At the end of a robot's axle, one screw clamps a whole row of wheels and bearing rings. This part passes the screw's force to the last ring.

- The ring belongs to a 15 × 24 × 5 mm ball bearing. Its face may be touched only between 15 and 17.6 mm diameter; the seal begins outside that.
- The axle ends 0.7 mm behind the ring's face and has an M5 thread in its centre.
- A fixed cover lies 3.8 mm in front of the ring's face. The axle turns, so nothing may touch the cover, the screw's head included.
- Clamp force: about 4 kN.
- The joint is undone whenever a flipper comes off for service.
- Quantity: 80 a year.

There are 3.8 mm in front of the ring, and the screw's head has to fit in them too. A button head alone is 2.75 mm high, so I sink a countersunk M5 into the part. At 3.3 mm thick it takes the whole head and leaves 0.5 mm to the cover.

The outside is 17.6 mm, which covers the ring's face and stays off the seal. The ring's bore edge has a 0.3 mm chamfer, so the two touch only from 15.6 to 17.6 mm. That is 52 mm², so 4 kN gives 77 MPa, which is little for hardened steel on both sides.

The cone is 2.85 mm deep and leaves 0.45 mm of straight 5.5 mm bore. The screw pushes at the middle while the support is at the rim, so the thin disc is bent and spread. For this reason it is 42CrMo4, turned and parted from bar and then hardened. It also keeps its cone through repeated service.

The model, in CadQuery:

```python
"""Axle washer."""

import cadquery as cq

SMALL_LAND = 17.6
CLEAR = {3: 3.4, 4: 4.5, 5: 5.5}
SINK = {3: 6.72, 4: 8.96, 5: 11.2}  # ISO 10642
LEAD_IN = 0.5
WASHER_T = 3.3

result = (
    cq.Workplane("XY")
    .circle(SMALL_LAND / 2)
    .extrude(WASHER_T)
    .faces(">Z")
    .edges()
    .chamfer(LEAD_IN)
    .faces(">Z")
    .workplane(origin=(0, 0, WASHER_T))
    .cskHole(CLEAR[5], SINK[5], 90)
)
```
